A crane's square mast, 90 mm across, stands centred on this piece and leans back 19°; it is welded on all round but for a small drain hole. The piece bolts down to a swivel flange below it, which has six holes for M12 bolts on a 150 mm circle, at 30°, 90° and so on from the forward direction. The load always hangs in front, and at proof load it tips the joint forward with 6.1 kN·m. The joint must come apart so that two people can carry the crane. It stands outdoors in road salt. Yearly need: 2,000.

A flat disc is enough, laser-cut from 12 mm S355, which welds readily to the mast. The six bolt holes are 13.5 mm.

The tipping moment pulls on the two rear bolts, 65 mm behind the centre: 6.1 kN·m/(4 × 65 mm) = 23.5 kN each. The mast's rear wall stands 47.6 mm behind the centre, so the plate bends over a lever of 17.4 mm. Across the 153 mm chord at that wall, 12 mm of thickness gives about 220 MPa against a yield of 355 MPa.

The diameter of 180 mm leaves 8 mm of steel outside each hole. The middle stays solid, since nothing passes through it. The disc is powder-coated after welding, with the mating face masked.

The model, in CadQuery:

```python
"""Flange."""

import cadquery as cq

FLANGE_D = 180
FLANGE_T = 12
FLANGE_BOLTS, FLANGE_PCD, FLANGE_HOLE = 6, 150, 13.5  # six M12

result = (
    cq.Workplane("XY")
    .circle(FLANGE_D / 2)
    .polarArray(FLANGE_PCD / 2, 30, 360, FLANGE_BOLTS)
    .circle(FLANGE_HOLE / 2)
    .extrude(FLANGE_T)
)
```
